An 87 g camera deck floats over a small quadcopter on four of these, so that rotor vibration at 350 Hz stays out of the picture; a landing at 10 g may sink the deck by 1.5 mm at most. Measured from the motor axis on top of the motor's seat, an M2 screw with a 3.8 mm head is driven from above 4.5 mm outward, through a bought steel sleeve 2.6 mm across and 2 mm long with a flange of 4.4 x 0.3 mm at its foot, while a 2 mm plate covers the seat up to 2 mm outward. The deck's underside lies 8 mm up and is screwed down on the axis into a bought knurled insert, 3 mm across and 2.5 mm long above a 0.5 mm flange. We need 4,000 a year.

At 10 g each spring carries 2.1 N, so it needs at least 1.4 N/mm. I aim at 1.7 N/mm, an estimate to be tested: the deck then sinks 1.3 mm and resonates near 44 Hz, far below 350.

Only 8 mm of height is free, and the screw stands beside the load. A C-shaped arm fits this: it rises from the foot, turns back 9.3 mm out and ends in a 5 mm boss on the axis. It is moulded in TPU, 4.4 mm wide and 2.2 mm thick at the back.

The foot closes round the sleeve in a 2.5 mm eye and stands 0.15 mm proud of it, so the screw tightens on steel and only nips the TPU. Over the eye the arm swells to 6.6 mm around a 4.1 mm way for screw and key. The flange's recess would leave a 0.15 mm skin at the toe, so I open it there. The mould parts in the middle plane, and slides draw the holes up and down.

The part in CadQuery (millimetres):

```python
"""Damper. A soft C-spring: the closed eye of its foot lies round a sleeve under the outer motor screw, its boss carries the deck over the motor's axis.
At 1.7 N/mm each, the four let the 87 g deck sink 1.3 in a landing at 10 g."""

import cadquery as cq

MOTOR_PCD = 9  # 11xx motor face: 4 x M2 on a 9 mm circle
BRACE_T = 2
DAMPER_W, DAMPER_H, DAMPER_TOE, DAMPER_REACH, DAMPER_T, DAMPER_BOSS, DAMPER_BOSS_H = 4.4, 8, 2.1, 9.3, 2.2, 5, 2.5
DAMPER_EYE, SCREW_WAY = 6.6, 4.1  # the arm swells round a way for the screw and its key
SLEEVE_D = 2.6
SLEEVE_FLANGE = (4.4, 0.3)
SLEEVE_GRIP, FOOT_SQUEEZE = 0.1, 0.15  # of the eye on its sleeve, and under the screw's head
SLEEVE_RECESS, RECESS_MOUTH = SLEEVE_FLANGE[0] + 0.1, 3  # the flange's recess is open to the toe
INSERT_HOLE = 2.7

heel, foot, low, eye = 6.2, BRACE_T + FOOT_SQUEEZE, DAMPER_H - DAMPER_BOSS_H, (0, MOTOR_PCD / 2)

plan = (
    cq.Workplane("XY")
    .box(DAMPER_W, DAMPER_REACH + 1, DAMPER_H, centered=(True, False, False))
    .union(cq.Workplane("XY").moveTo(*eye).circle(DAMPER_EYE / 2).extrude(DAMPER_H))
)

damper = (
    cq.Workplane("YZ")
    .moveTo(heel, foot)
    .lineTo(DAMPER_TOE, foot)
    .lineTo(DAMPER_TOE, 0)
    .lineTo(heel, 0)
    .threePointArc((DAMPER_REACH, 3.1), (heel + 0.9, 6.1))
    .lineTo(1, DAMPER_H - 0.3)
    .lineTo(1, low)
    .lineTo(DAMPER_BOSS / 2, low)
    .lineTo(heel + 0.2, 4)
    .threePointArc((DAMPER_REACH - DAMPER_T, 3.1), (heel, foot))
    .close()
    .extrude(DAMPER_EYE, both=True)
    .intersect(plan)
    .union(cq.Workplane("XY", origin=(0, 0, low)).circle(DAMPER_BOSS / 2).extrude(DAMPER_BOSS_H))
    .cut(cq.Workplane("XY").circle(INSERT_HOLE / 2).extrude(DAMPER_H))
    .cut(cq.Workplane("XY").moveTo(*eye).circle((SLEEVE_D - SLEEVE_GRIP) / 2).extrude(foot))
    .cut(cq.Workplane("XY").moveTo(*eye).circle(SLEEVE_RECESS / 2).extrude(SLEEVE_FLANGE[1]))
    .cut(
        cq.Workplane("XY")
        .moveTo(eye[0], eye[1] - DAMPER_EYE / 4)
        .rect(RECESS_MOUTH, DAMPER_EYE / 2)
        .extrude(SLEEVE_FLANGE[1])
    )
    .cut(cq.Workplane("XY", origin=(0, 0, foot)).moveTo(*eye).circle(SCREW_WAY / 2).extrude(DAMPER_H))
)

result = damper
```
